This part joins the steering tube of a small electric outboard to its transom bracket and swings up with the motor. Sizes are from the tilt pivot's axis, x aft, z up.

- Pivot pin: 12 mm, across the bracket, whose sides are 54 mm apart there and close in by 0.75 degrees each toward the bottom.
- Bracket faces that stop it: a plate 2.4 to 3.4 mm aft of the pivot, and, past 90 degrees of tilt, a saddle 14.6 mm below it.
- Tube: 26 mm, upright at x = 57, in two plastic bushes with 36 mm flanges at z = 74 and -108. Their bodies are 16 mm long, 30.5 mm across at the flange, tapering 1 degree a side, with a 3 mm wide barb that catches 8 mm in from the flange, aft on the upper bush and forward on the lower.
- Lock pin: 8 mm, at x = 20, z = -90.3; it drops 9.2 mm to release. Above it, a 12 mm push rod in a 17 mm spring, 45 mm long fitted, its top at z = -1.5.
- A thumb lever on the pivot needs a rest stop above its deck (top at z = 10).
- Steering drag: a wedge beside the tube at z = 51, 12 mm long, 10 high and 24.4 wide at its aft end (x = 71.5, y = -31 to -6.6), its tube side sloping 30 degrees, pushed forward by an M6 bolt at y = -24, which runs on into a nut.
- Load: 356 N, 778 mm below the pivot, fore and aft or sideways.
- Wet outdoors; 4,000 a year.

The load makes 277 Nm about the pivot, which the lock pin takes as 3 kN at 92.5 mm radius. I therefore put the pin's slots in two 4 mm cheeks that run close inside the bracket, so the force passes straight across. The slots are long enough for the 9.2 mm drop and also stop the pin.

Steered across, the same load twists the part. A closed barrel, 36 mm outside and 182 mm long, resists that better than an open channel and keeps the bushes far apart. Its bore tapers 1 degree from each end, so two cores can leave it. A cross wall carries the spring and another stops the lever. Round the pivot the cheeks thicken to 52.8 mm overall, to guide the part between the bracket's sides.

At 4,000 a year I die cast it in A380, with slides for the cheeks, barrel and wedge, then drill and powder coat it. The pivot hole, the bushes' seats and the pockets for the nut and wedge are plugged for coating: the coat adds about 0.07 mm a side, and the pin and the nut have only 0.1 mm of play in all. The corner at the lever's stop is the weak spot: with 5.5 mm cheeks and no radius it would see an estimated 193 MPa against a yield of 160 when steered across. That is 21% over, so the part would bend there for good. Round the stop both cheeks therefore grow 2 mm inward, to 7.5 mm at that corner, with a 3 mm radius where the stop's front edge meets them. Even if the stress falls only in line with the thickness, that leaves 142 MPa, 11% under the yield. The growth starts 11 mm aft of the pivot, behind the lever's hub, which is 41.4 mm wide and reaches 9.5 mm aft. The lever's deck, 36 mm wide, still has 37.7 mm between the thicker cheeks.

CAD program (CadQuery, mm):

```python
"""Carrier."""

from math import cos, radians, sin, tan
import cadquery as cq

TUBE_D = 26
TUBE_X = 57
SADDLE_Z = -20
WEB = 5
SIDE_IN = 27
LOCK_R = 92.5
LOCK_D = 8
ROD_X = 20
ROD_D = 12
ROD_TOP = 1.5
LOCK_TRAVEL = 9.2
LOCK_Z = -(LOCK_R**2 - ROD_X**2) ** 0.5
SPRING_L = 45
SHELF_Z = ROD_TOP - 3 - SPRING_L
PIVOT_D = 12
CHEEK_IN, CHEEK_OUT, CHEEK_TOP, BARREL_D, BARREL_FROM, BARREL_TO = 21, 25, 16, 36, -108, 74
SLOT_DRAFT = 1.5
STOW_GAP = 0.4
BEAD, BEADS = 1.3, [(BARREL_FROM + 1, -84), (34, 37.5), (62, 65.5)]  # rings round the barrel
BARREL_HALF = (BARREL_TO - BARREL_FROM) / 2
BUSH_D = 30.5
BUSH_DRAFT = 1
BARB_AT = 8
BARB_HOLE = 5.5
LUG_Y, LUG_Z, LUG_FRONT, LUG_BACK, LUG_NUT, LUG_WALL = -24, 51, -12.5, 14.5, -8.5, 3  # x from the tube's axis
SHOE_T = 10
SHOE_BACK = -31
SHOE_WEDGE = 30
DECK_Z = 6
DECK_T = 4
STOP_X, STOP_R, STOP_IN = 30, 3, 19  # the stop's front edge, the radius at its ends, and half the room between the cheeks there
STEP_X, STEP_R = 11, 1.5  # where the cheeks thicken inward, behind the lever's hub, and the radius in that step


def outline(points):
    """A sketch through (u, v) corners; a third number rounds the corner."""
    sketch = cq.Sketch().polygon([p[:2] for p in (*points, points[0])])
    for u, v, *r in points:
        if r:
            corner = cq.selectors.NearestToPointSelector((u, v, 0))
            sketch = sketch.reset().vertices(corner).fillet(r[0])
    return sketch.reset()


def oblong(u, v, w, h, r=0):
    return outline([(u + a * w / 2, v + b * h / 2, r)[: 3 if r else 2] for a, b in ((-1, -1), (1, -1), (1, 1), (-1, 1))])


def across(x):
    return cq.Workplane("YZ", origin=(x, 0, 0))


def side(y=0):
    """The plane of the side view; its normal points to -y."""
    return cq.Workplane("XZ", origin=(0, y, 0))


def slab(sketch, half, draft):
    """A side view, extruded both ways from the middle plane."""
    return side().placeSketch(sketch).extrude(half, taper=draft).mirror("XZ", union=True)


def flared(plane, u, v, w, h, depth, draft, r=0):
    """A pocket, w by h at the plane, that widens by the draft along its depth."""
    grow = abs(depth) * tan(radians(draft))
    mouth = oblong(u, v, w + 2 * grow, h + 2 * grow, r + grow if r else 0)
    return plane.workplane(offset=depth).placeSketch(mouth).extrude(-depth, taper=draft)


def drill(at, along, d, depth):
    """The tool for a hole, d across."""
    return cq.Workplane(cq.Plane(origin=at, normal=along)).circle(d / 2).extrude(depth)


def between_cheeks(half, back, *r):
    """The room between the cheeks, as far aft as back; half its width is taken at x = 20."""
    y = lambda x: half - (x - 20) * tan(radians(0.6))
    plan = outline([(-100, -y(-100)), (back, -y(back), *r), (back, y(back), *r), (-100, y(-100))])
    return cq.Workplane("XY", origin=(0, 0, BARREL_FROM)).placeSketch(plan).extrude(130)


def shoe_face(x):
    """The y of the shoe's wedge face, which touches the tube."""
    return -(TUBE_D / 2 - x * sin(radians(SHOE_WEDGE))) / cos(radians(SHOE_WEDGE))


BARB_HOLES = [((TUBE_X + s * (BARREL_D / 2 + BEAD), 0, end - s * (BARB_AT + 2.2)), (-s, 0, 0)) for s, end in ((1, BARREL_TO), (-1, BARREL_FROM))]
SHOE_TIP = shoe_face(LUG_BACK)

r, nose = BARREL_D / 2, SADDLE_Z + WEB + STOW_GAP
carrier = slab(outline([(nose, CHEEK_TOP, 2), (nose, -3, 6), (-6, -13, 6), (3.3, -13.5, 7), (3.5, BARREL_FROM, 2), (TUBE_X + 2.5, BARREL_FROM), (TUBE_X + 2.5, CHEEK_TOP)]), CHEEK_OUT, 0.75)
carrier = carrier.union(slab(outline([(-11, 12, 6), (-11, -11, 9), (5, -11, 5), (5, -32, 3), (32, -8, 10), (32, 12, 4)]), SIDE_IN - 0.6, 0.75))  # thicker round the pivot

# Round the lever's stop the cheeks are thicker inward too; the room ends sooner there, or the die would need a thin blade beside the barrel
thick = across(TUBE_X).placeSketch(oblong(0, 2, 2 * CHEEK_IN + 6, 36)).extrude(STEP_X - STEP_R - 1 - TUBE_X, taper=0.75)
thick = thick.cut(between_cheeks(STOP_IN, TUBE_X - 7)).cut(between_cheeks(CHEEK_IN + 0.02, STEP_X, STEP_R))
carrier = carrier.cut(between_cheeks(CHEEK_IN, TUBE_X - 2).cut(thick))

# The spring's shelf and the lever's stop
carrier = carrier.union(across(TUBE_X).placeSketch(oblong(0, SHELF_Z - 2.1, 2 * CHEEK_IN + 2, 5)).extrude(7 - TUBE_X, taper=0.75))
stop = across(TUBE_X).placeSketch(oblong(0, DECK_Z + DECK_T + 2, 2 * CHEEK_IN + 2, 4.2)).extrude(STOP_X - STOP_R - 1 - TUBE_X, taper=0.75)
carrier = carrier.union(stop.cut(between_cheeks(STOP_IN + 0.02, STOP_X, STOP_R)))  # a radius leads its front edge into the cheeks

rings = [p for a, b in BEADS for p in ((r, a), (r + BEAD, a + 0.5), (r + BEAD, b - 0.5), (r, b))]
barrel = (
    cq.Workplane("XZ", origin=(TUBE_X, 0, 0))
    .polyline([(0, BARREL_FROM), (r, BARREL_FROM), *rings, (r, BARREL_TO), (0, BARREL_TO)])
    .close()
    .revolve(360, (0, 0, 0), (0, 1, 0))
)
carrier = carrier.union(barrel)

lug = oblong(TUBE_X + (LUG_FRONT + LUG_BACK - 2) / 2, LUG_Z, LUG_BACK - LUG_FRONT - 1, SHOE_T + 2 * LUG_WALL + 1.2, 1.5)
carrier = carrier.union(side().placeSketch(lug).extrude(LUG_WALL - SHOE_BACK, taper=1))
carrier = carrier.cut(flared(side(LUG_Y + 6), TUBE_X + LUG_NUT + 2.45, LUG_Z, 5.4, 10.1, r, 0.6))  # for an M6 nut

neck = BUSH_D / 2 - BARREL_HALF * tan(radians(BUSH_DRAFT))
bore = (
    cq.Workplane("XZ", origin=(TUBE_X, 0, 0))
    .polyline([(0, BARREL_FROM), (BUSH_D / 2, BARREL_FROM), (neck, BARREL_FROM + BARREL_HALF), (BUSH_D / 2, BARREL_TO), (0, BARREL_TO)])
    .close()
    .revolve(360, (0, 0, 0), (0, 1, 0))
)
carrier = carrier.cut(bore)

carrier = carrier.cut(flared(across(TUBE_X), (SHOE_BACK + SHOE_TIP + 0.3) / 2, LUG_Z, SHOE_TIP - SHOE_BACK + 0.3, SHOE_T + 0.2, r + 1, 0.6))
for s in (-1, 1):  # the lock pin's slots open outward
    carrier = carrier.cut(flared(side(s * (CHEEK_IN - 0.5)), ROD_X, LOCK_Z - LOCK_TRAVEL / 2, LOCK_D + 0.4, LOCK_D + LOCK_TRAVEL + 0.2, -s * 6, SLOT_DRAFT, 4))

carrier = carrier.cut(drill((0, -40, 0), (0, 1, 0), PIVOT_D + 0.1, 80))
carrier = carrier.cut(drill((TUBE_X + LUG_FRONT - 1, LUG_Y, LUG_Z), (1, 0, 0), 6.5, 2 - LUG_FRONT))
carrier = carrier.cut(drill((ROD_X, 0, SHELF_Z + 1), (0, 0, -1), ROD_D + 0.5, 8))
for start, way in BARB_HOLES:
    carrier = carrier.cut(drill(start, way, BARB_HOLE, 6))

result = carrier
```
